- Gives a light mopping robot its grip on smooth, dusty floors. Two per robot, 100,000 a year.
- Wheel: rim 27 mm across and 7 mm wide. Round its middle runs a bead 0.6 mm high and 2.4 mm wide at its foot. Six keys, half-round with 0.8 mm radius, lie across the rim, evenly spaced.
- The axle stands 16 mm above the floor.
- The wheel runs through a slot 9 mm wide.
- Load: 2 N as a rule, 3.2 N at worst. Friction of about 0.7 is wanted.
- At walls the tyre slips for seconds at a time, and it also scrubs sideways as the wheels swivel. It must neither turn on the rim nor walk off it.
- It goes on by hand, and must not mark floors.

Grip at only 2 N needs a soft surface, so the tyre is a TPE of about 40 Shore A. It is injection moulded, with no curing.

Outside it is 32 mm, from the axle's height, and 7 mm wide, which leaves 1 mm to each side of the slot. Inside it is 26.4 mm, so the 27 mm rim stretches it by 2% and it sits snugly.

Stretch alone wouldn't hold it during slip. A groove in the middle takes the bead, against walking off when the wheels scrub sideways. Six grooves across take the keys, which carry the torque.

The tread has 24 grooves, 0.6 mm deep, as room for dust. They are turned so that each key lies midway between two of them, and none falls on a key's groove. They do cross the bead's groove, where 1.6 mm of the tyre is left. The outer edges are chamfered by 0.7 mm, which eases the swivelling.

The part in build123d (millimetres):

```python
"""Tyre. Drawn a little smaller than its wheel, over which it is stretched."""

from build123d import *

TYRE_D = 32
TYRE_W = 7
WHEEL_D = 27
BEAD = 0.6
TREADS = 24
KEYS = 6
KEY_R = 0.8


def turned(*outline):
    """A body of revolution about z, from its corners (radius, z)."""
    with BuildPart() as body:
        with BuildSketch(Plane.XZ):
            Polygon(*outline, align=None)
        revolve(axis=Axis.Z)
    return body.part


r, half, tread = WHEEL_D / 2 - 0.3, TYRE_W / 2, TYRE_D / 2
upper = [(r + BEAD, 0.65), (r, 1.25), (r, half), (tread - 0.7, half), (tread, half - 0.7)]
with BuildPart() as tyre:
    add(turned(*upper, *[(x, -z) for x, z in reversed(upper)]))
    with PolarLocations(r, KEYS, 180 / KEYS):
        Cylinder(KEY_R, TYRE_W, mode=Mode.SUBTRACT)
    with PolarLocations(tread, TREADS, 180 / TREADS):
        Cylinder(0.6, TYRE_W, mode=Mode.SUBTRACT)

result = tyre.part
```
